A robot's treatment heads plug into a round nose and are held by six 7 mm steel balls. Your part surrounds the nose: forward, it forces the balls in; pulled back by fingers, it lets them out.

Datum: the nose's front face; sizes run backward.
- Balls: 10 mm back. Locked, they sit on a 35.8 mm circle. To free a head, each must move out 1.6 mm.
- The nose is 41.9 mm in diameter down to 22 mm, then 50.9 down to a stop at 28.
- A wave spring, 43 to 50 mm in diameter, stands on the step at 22. Free length 18 mm, 1.5 N/mm.
- Two opposite pockets in the nose, 8 mm wide and centred 7 mm back, can take the 2.9 mm points of M4 screws, to keep your part on.

A head may be pulled with 100 N, which drives the balls outward with about 120 N in all. Oil and daily wiping. 300 a year.

Hard balls roll on this part under load, in oil and disinfectant, so I choose stainless steel 420, turned from tube. The wedge is induction-hardened, then ground together with both guides so that they run true.

The wedge is an 8° cone over the balls. A 100 N pull pushes them outward with about 120 N in all, which drives the sleeve back with 120 × tan 8° = 17 N. The spring, squeezed to 7.5 mm, gives 16 N, and friction in the wedge supplies the rest. The cone also takes up wear.

In front of it the bore opens to 46.4 mm. After 4 mm of travel, where the sleeve meets the stop, each ball has 1.8 mm of room, more than the 1.6 it needs.

Bores of 51 and 42 mm guide the sleeve at two places. Outside it is 55 mm, with a 59 mm rim for the fingers. Two M4 threads in the rim take the retaining screws; hardening stops short of them.

CAD program (build123d, mm):

```python
"""Lock sleeve, drawn locked. z points forward, and the nose's front face lies at z = 82."""

import math
from functools import cache
from typing import NamedTuple
from build123d import *

LEAD_IN, EDGE = 0.5, 0.3  # chamfers
CONE_END = 58
COUPLER_END = 82
NOSE_D = 42
LOCK_Z = 77
SLEEVE_D, SLEEVE_RIM = 55, 59
BALL_D = 7
BALL_PCD = 35.8
BALL_Z = 72
WEDGE = 8
SLEEVE_GUIDE = 51
SLEEVE_RELIEF = 46.4
SPRING_ZS = (60, 67.5)
PITCH = {2.5: 0.45, 3: 0.5, 4: 0.7, 5: 0.8, 6: 1, 8: 1.25, 12: 1.5}  # M12 is a fine thread
WORLD = Location()


class Bore(NamedTuple):
    """A hole that enters against the z of its place. With thread (its depth), d is the thread's size."""
    at: Location
    d: float
    depth: float
    thread: float = 0
    sink: float = 0
    kind: str = "drill"  # or "flat" (a counterbore), or "ream"


def tapped(places, m, thread, through=False):
    return [Bore(at, m, thread + (0 if through else 3 * PITCH[m]), thread) for at in places]


def plain(places, d, depth, kind="drill"):
    return [Bore(at, d, depth, kind=kind) for at in places]


def lifted(places, h):
    return [at * Pos(0, 0, h) for at in places]


def bolt_circle(pcd, count, z, start=None):
    start = 180 / count if start is None else start
    return [Rot(0, 0, start + k * 360 / count) * Pos(pcd / 2, 0, z) for k in range(count)]


def radial(d, count, z, start=0):
    return [at * Rot(0, 90, 0) for at in bolt_circle(d, count, z, start)]


def turned(profile, at=WORLD):
    """A solid of revolution about z from (diameter, z) corners; a third number chamfers that corner, a negative one rounds it."""
    with BuildPart() as body:
        with BuildSketch(Plane.XZ) as half:
            Polygon(*[(d / 2, z) for d, z, *_ in profile], align=None)
            for d, z, *edge in profile:
                if edge:
                    corner = half.vertices().sort_by_distance((d / 2, z, 0))[0]
                    chamfer(corner, edge[0]) if edge[0] > 0 else fillet(corner, -edge[0])
        revolve(axis=Axis.Z)
    return body.part.solid().moved(at)


def drill(bores):
    """Cuts the holes from the part that is being built."""
    for kind in ("flat", "drill", "ream"):
        tools = []
        for b in (b for b in bores if b.kind == kind):
            core = round(b.d - PITCH[b.d], 2) if b.thread else b.d
            mouth = [(b.sink, 0.5), (b.sink, 0), (b.d, (b.d - b.sink) / 2)] if b.sink else [(b.d, 0.5)]
            run_out = [(b.d, -b.thread), (core, -b.thread), (core, -b.depth)] if 0 < b.thread < b.depth else [(b.d, -b.depth)]
            tools.append(turned([(0, 0.5), *mouth, *run_out, (0, -b.depth - (0 if kind == "flat" else 0.2 * core))], b.at))
        if tools:
            add(tools, mode=Mode.SUBTRACT)


def round_piece(profile, bores=()):
    with BuildPart() as piece:
        add(turned(profile))
        drill(bores)
    return piece.part


LOCK_SCREWS = radial(SLEEVE_RIM, 2, LOCK_Z)
LOCK_RUN_OUT = 2.3


def lock_sleeve_profile():
    slope = 2 * math.tan(math.radians(WEDGE))
    over_balls = BALL_PCD + BALL_D / math.cos(math.radians(WEDGE))
    start, mouth = BALL_Z - (over_balls - NOSE_D) / slope, over_balls + slope
    return [(SLEEVE_GUIDE, CONE_END, EDGE), (SLEEVE_D, CONE_END, LEAD_IN), (SLEEVE_D, LOCK_Z - 4), (SLEEVE_RIM, LOCK_Z - 4, 1), (SLEEVE_RIM, COUPLER_END, 1), (SLEEVE_RELIEF, COUPLER_END),
            (SLEEVE_RELIEF, BALL_Z + 2.5), (mouth, BALL_Z + 1), (NOSE_D, start), (NOSE_D, SPRING_ZS[1], EDGE), (SLEEVE_GUIDE, SPRING_ZS[1])]


def lock_sleeve_holes():
    """Each thread lies under a counterbore for the screw's run-out."""
    return plain(LOCK_SCREWS, 5, LOCK_RUN_OUT, "flat") + tapped(lifted(LOCK_SCREWS, -LOCK_RUN_OUT), 4, (SLEEVE_RIM - SLEEVE_RELIEF) / 2 - LOCK_RUN_OUT + 0.2, True)


@cache
def make_lock_sleeve():
    return round_piece(lock_sleeve_profile(), lock_sleeve_holes())


result = make_lock_sleeve()
```
